A sealed electronics box on an outdoor mower needs a firm edge for its lid. The box is 479.3 mm long between its side plates and 198 mm deep outside, with 3 mm aluminium walls in front and behind. The side plates, of 6.35 mm aluminium, close its ends and stand 6.35 mm higher than those walls; the gasket must lie flat across plates and edge alike.

The gasket is foam, 3 mm thick, squeezed to 2 mm by sleeves of 6 mm diameter round the lid's M4 screws. To keep the squeeze even, the screws may be at most 110 mm apart. The lid comes off for service. Through the opening must pass drives of 70 diameter and 224 mm length, lying along the box, and a board of 120 × 92 mm. The box is washed with a hose. 150 a year.

The gasket needs a flat, stiff seat, and the screws need thread that the 3 mm walls can't give. I cut a closed ring from 6.35 mm 5052 plate. That thickness brings it level with the side plates, and the ring has no joint for water to follow. It is welded to the box all round. Its seams against the side plates run under the gasket, so they must be watertight and ground flush.

The bands are 16 mm wide along the long sides and 12 mm at the ends. They leave a window of 455 × 166 mm, ample for a drive of 224 mm.

Fourteen M4 threads go straight through the plate, nowhere more than 100 mm apart. They lie 9 mm from the outer edge on the long sides and 6 mm at the ends. Inboard of the 6 mm sleeves, this leaves an unbroken strip of foam 4 and 3 mm wide. The threads open into the box, so that strip can't stop water that comes down a screw: a nylon washer under each head and a locking patch on each thread must keep it out.

The model, in CadQuery:

```python
"""Housing rim."""

import cadquery as cq

SIDES = (-1, 1)
T6 = 6.35
SIDE_X = 246
BOX_X = SIDE_X - T6
BOX_Y = (-140, 58)
RIM_W = (12, 16)
LID_SCREWS = [(x, y) for x in (-200, -100, 0, 100, 200) for y in (BOX_Y[0] + 9, BOX_Y[1] - 9)] + [(s * (BOX_X - 6), y) for s in SIDES for y in (-75, -5)]

w, d = 2 * BOX_X, BOX_Y[1] - BOX_Y[0]
center = (0, sum(BOX_Y) / 2, 0)

window = (
    cq.Workplane("XY", origin=center)
    .rect(w - 2 * RIM_W[0], d - 2 * RIM_W[1])
    .extrude(T6)
    .edges("|Z")
    .fillet(3)
)
screw_holes = cq.Workplane("XY").pushPoints(LID_SCREWS).circle(4 / 2).extrude(T6)

rim = (
    cq.Workplane("XY", origin=center)
    .rect(w, d)
    .extrude(T6)
    .cut(window)
    .cut(screw_holes)
)

result = rim
```
